This is the lower half of a sealed housing for a satellite's flywheel unit. It holds nitrogen at 1 bar against vacuum.

Heights are from the mounting face:
- Motor: sits at 9 mm on three M3 screws on a 49 mm circle, centred by a 23.96 mm spigot that reaches down to 7.3 mm.
- Circuit board: 91 mm across, underside at 17 mm, four M3 screws on an 83 mm circle. Its underside carries live tracks.
- Cover: 110 mm flange seated at 38 mm, eight M3 screws on a 102 mm circle. Its 92.92 mm spigot reaches down to 32 mm and carries an O-ring for a 93 mm bore.
- Four M4 screws on the same 102 mm circle pass through cover and housing into the bracket below.
- Electrical socket: M10 x 1, radial, at 25.5 mm, with a 1 mm O-ring under its flange.
- Angles round the axis, from the socket: motor screws at 0, 120 and 240 degrees; board screws and M4 screws at 45, 135, 225 and 315 degrees; cover screws 30 degrees to each side of every M4 screw.

Four a year.

Nearly every interface is round and must share one axis, so the part is turned from 6061 bar in two chuckings: a cup 110 mm across and 38 mm high.

The 93 mm bore leaves an 8.5 mm wall, enough for the M3 threads and the 4.5 mm through holes outside the seal. A short taper at its mouth leads the O-ring in. The floor is 9 mm thick, and 7 mm at its middle. Taken as 7 mm throughout, it sees about 1.24 x 0.1 x 37² / 7² = 3.5 MPa from the gas. Its M3 holes stop 1.6 mm short of the outside, so they can't leak. A 24 mm recess centres the motor.

A plain ledge would short the board's tracks. I mill it 1 mm lower and leave four pads, which are 7 mm wide at the board's screws and widen into the wall.

The socket needs a flat face to seal on, so one side is milled flat at 54 mm from the axis. A seat 0.8 mm deep there squeezes the 1 mm O-ring by a fifth.

The model, in FreeCAD:

```python
"""Wheel base."""

import math
import FreeCAD as App
import Part
from FreeCAD import Vector

WHEEL_R, WHEEL_BORE_R, WHEEL_FLOOR, WHEEL_LEDGE, WHEEL_LEDGE_R, WHEEL_RIM = 55, 46.5, 9, 17, 37, 38
WHEEL_BOLT_R = 51
WHEEL_BOARD_FIX_R = 41.5
WHEEL_FLAT = 54
WHEEL_SOCKET_Z = 25.5
LEDGE_PAD_R, LEDGE_RELIEF, LEDGE_RELIEF_R, LEDGE_FILLET = 3.5, 1, 46, 5.5  # the board lies on four pads, with its tracks and vias clear of the metal
PILOT_R = 12
PILOT_Z = 7
TOWER_FIX_R = 24.5
PORT_SEAT = 0.8
PORT_SEAT_W = 1.3
X = Vector(1, 0, 0)
Z = Vector(0, 0, 1)
PITCH = {2.5: 0.45, 3: 0.5, 4: 0.7, 5: 0.8, 6: 1, 10: 1}
CLEARANCE = {2.5: 2.9, 3: 3.4, 4: 4.5, 5: 5.5, 6: 6.6}


def circle_of(radius, count, start=0):
    return [(radius * math.cos(a), radius * math.sin(a)) for a in (math.radians(start + 360 * k / count) for k in range(count))]


def level(points, z):
    return [(x, y, z) for x, y in points]


def drilled(points, along, d, depth):
    """Plain holes through a wall of that depth."""
    return [Part.makeCylinder(d / 2, depth, Vector(*p), along) for p in points]


def tapped(points, along, m, depth, drill=None):
    """Threads through a wall of that depth, or blind in a hole that is drilled deeper."""
    bores = [Part.makeCylinder(m / 2, depth, Vector(*p), along) for p in points]
    if drill:
        bores += drilled(points, along, m - PITCH[m], drill)
    return bores


def sunk(points, along, d, depth):
    """Flat-bottomed seats."""
    return [Part.makeCylinder(d / 2, depth, Vector(*p), along) for p in points]


WHEEL_BOLTS = circle_of(WHEEL_BOLT_R, 4, 45)
COVER_FIX = circle_of(WHEEL_BOLT_R, 4, 15) + circle_of(WHEEL_BOLT_R, 4, 75)
TOWER_FIX = circle_of(TOWER_FIX_R, 3)
WHEEL_BOARD_FIX = circle_of(WHEEL_BOARD_FIX_R, 4, 45)
WHEEL_BASE_PROFILE = [(0, 0), (WHEEL_R - 0.5, 0), (WHEEL_R, 0.5), (WHEEL_R, WHEEL_RIM), (WHEEL_BORE_R + 0.7, WHEEL_RIM), (WHEEL_BORE_R, WHEEL_RIM - 1.4),
                      (WHEEL_BORE_R, WHEEL_LEDGE), (WHEEL_LEDGE_R, WHEEL_LEDGE), (WHEEL_LEDGE_R, WHEEL_FLOOR), (PILOT_R + 0.5, WHEEL_FLOOR),
                      (PILOT_R, WHEEL_FLOOR - 0.5), (PILOT_R, PILOT_Z), (0, PILOT_Z)]
WHEEL_BASE_BORES = (drilled(level(WHEEL_BOLTS, WHEEL_RIM), -Z, CLEARANCE[4], WHEEL_RIM) + tapped(level(COVER_FIX, WHEEL_RIM), -Z, 3, 6, drill=8)
                    + tapped(level(WHEEL_BOARD_FIX, WHEEL_LEDGE), -Z, 3, 6, drill=8) + tapped(level(TOWER_FIX, WHEEL_FLOOR), -Z, 3, 6, drill=7.4))
WHEEL_SOCKET_BORE = tapped([(WHEEL_FLAT, 0, WHEEL_SOCKET_Z)], -X, 10, 8.5)
WHEEL_SOCKET_SEAT = sunk([(WHEEL_FLAT, 0, WHEEL_SOCKET_Z)], -X, 10 + 2 * PORT_SEAT_W, PORT_SEAT)


def ledge_relief():
    """What is milled off the ledge, round the pads of the board's screws."""
    def polar(radius, angle):
        return Vector(radius * math.cos(angle), radius * math.sin(angle), WHEEL_LEDGE)

    # the fillets' centres lie on this circle, to both sides of each pad
    centre_r = LEDGE_RELIEF_R - LEDGE_FILLET
    reach = LEDGE_PAD_R + LEDGE_FILLET
    half = math.acos((centre_r**2 + WHEEL_BOARD_FIX_R**2 - reach**2) / (2 * centre_r * WHEEL_BOARD_FIX_R))
    edges = []
    for x, y in WHEEL_BOARD_FIX:
        pad = Vector(x, y, WHEEL_LEDGE)
        a = math.atan2(y, x)
        fillets = []
        for angle in (a - half, a + half):
            centre = polar(centre_r, angle)
            outer = polar(LEDGE_RELIEF_R, angle)
            inner = centre + (pad - centre) * (LEDGE_FILLET / reach)
            middle = centre + ((outer - centre) + (inner - centre)).normalize() * LEDGE_FILLET
            fillets.append((outer, middle, inner))
        (outer1, middle1, inner1), (outer2, middle2, inner2) = fillets
        edges += [Part.Arc(outer1, middle1, inner1).toShape(),
                  Part.Arc(inner1, polar(WHEEL_BOARD_FIX_R - LEDGE_PAD_R, a), inner2).toShape(),
                  Part.Arc(inner2, middle2, outer2).toShape(),
                  Part.Arc(outer2, polar(LEDGE_RELIEF_R, a + math.pi / 4), polar(LEDGE_RELIEF_R, a + math.pi / 2 - half)).toShape()]
    return Part.Face(Part.Wire(edges))


relief = ledge_relief()
profile = [Vector(x, 0, z) for x, z in WHEEL_BASE_PROFILE]
base = Part.Face(Part.makePolygon(profile + profile[:1])).revolve(Vector(0, 0, 0), Z, 360)
base = base.cut(relief.extrude(Vector(0, 0, -LEDGE_RELIEF)))
base = base.cut(Part.makeBox(5, WHEEL_R, WHEEL_RIM, Vector(WHEEL_FLAT, -WHEEL_R / 2, 0)))
base = base.cut(WHEEL_BASE_BORES + WHEEL_SOCKET_BORE + WHEEL_SOCKET_SEAT)

result = base.removeSplitter()
Part.show(result)
```
